Across the nose of a sweeping robot runs a sprung bumper, and this is the bar that people or posts meet first; 80 a year. A stick-on pressure-sensitive edge follows its front. A mounting plate 500 mm wide lies on top of its middle and is welded to it. The bar should guard the full body, about 970 mm wide. Measured from the middle of the bar, the two brush discs behind it, 260 mm across, have their centres 428 mm to each side and at the nearest 293 mm back. The bumper slides back 50 mm and must not touch them. At full travel its springs push with 190 N, which may all act at one end.

The discs decide the plan. The middle 480 mm is straight; each end then turns back 33° on a 280 mm radius and runs on for 120 mm. That makes the bar about 1,000 mm wide and still leaves some 3 mm to the discs with the bumper pushed fully home. The large radius also lets the pressure-sensitive edge follow without buckling.

I use round S235 tube, 28.6 mm across with a 2 mm wall, bent in one piece. With 190 N at the tip, 243 mm beyond the mounting plate, it bends with 46 N m, or about 45 MPa. A round front has no edge to hurt a shin, and one bent tube needs no joints under the edge.

CAD program (CadQuery, mm):

```python
"""Bumper bar."""

import math
import cadquery as cq

BUMPER_D = 28.575
BUMPER_STRAIGHT = 480
BUMPER_R = 280
BUMPER_TURN = 33
BUMPER_END = 120

turn = math.radians(BUMPER_TURN)
bend_x = BUMPER_STRAIGHT / 2 + BUMPER_R * math.sin(turn)
bend_y = BUMPER_R * (1 - math.cos(turn))
x = bend_x + BUMPER_END * math.cos(turn)
y = bend_y + BUMPER_END * math.sin(turn)

path = (
    cq.Workplane("XY")
    .moveTo(-x, y)
    .lineTo(-bend_x, bend_y)
    .tangentArcPoint((-BUMPER_STRAIGHT / 2, 0), relative=False)
    .lineTo(BUMPER_STRAIGHT / 2, 0)
    .tangentArcPoint((bend_x, bend_y), relative=False)
    .lineTo(x, y)
    .wire()
)

start = cq.Plane(
    origin=(-x, y, 0),
    xDir=(0, 0, 1),
    normal=(math.cos(turn), -math.sin(turn), 0),
)
result = (
    cq.Workplane(start)
    .circle(BUMPER_D / 2)
    .circle(BUMPER_D / 2 - 2)
    .sweep(path)
)
```
